Under the middle of the stacker's front rail we want something soft, so that whatever gets pushed up against the rail from below meets no bare steel. Light knocks only; the vehicle's scanner stops it before any real impact.

The rail is a painted tube, 30 deep and 50 high, with outer corners rounded to 6, so its underside is flat for 18. A bumper sheet stands 1.5 behind the rail's back face. The piece should cover at least 80 along the rail and must not show in front of it. Indoors, 30 a year.

Light knocks and a flat seat allow the simplest piece: a block cut from 10 mm rubber sheet and glued on. Screws would put hard heads where softness is wanted, and would pierce the tube.

It is 96 long and 26 deep. The front edge stays 3 behind the rail's face, so nothing stands out in front of it. Seen from the front, the block's 10 do show below the rail. The rear edge stops 1 short of the back face, and so 2.5 from the bumper sheet.

Only the tube's flat 18 takes glue: 96 × 18 = 1,728 mm². The rest of the depth stands free under the rounded corners, and covers 3 of the front one's 6 and 5 of the rear one's. At the back, the bumper sheet lets only something thinner than 2.5 up to the bare 1. At the front, whatever reaches less than 3 under the rail passes the block and meets bare steel, however wide it is. That misses the brief: the front edge must come forward by 3, flush with the rail's face, which makes the block 29 deep. The glue is enough for light knocks, though a hard sideways scrape could peel the block off. Corners rounded to 5 make peeling less likely.

The model, in OpenSCAD:

```openscad
// Rail buffer: x along the rail from its middle, y rearward from the middle of its depth, z up. The top, at z = 10, is glued to the rail's underside.

$fn = 96;

RAIL_D = 30;
RUBBER_T = 10;

module oblong(u0, u1, v0, v1, r = 0) {
    translate([u0, v0])
        offset(r = r)
            offset(delta = -r)
                square([u1 - u0, v1 - v0]);
}

linear_extrude(RUBBER_T)
    oblong(-48, 48, -RAIL_D / 2 + 3, RAIL_D / 2 - 1, 5);
```
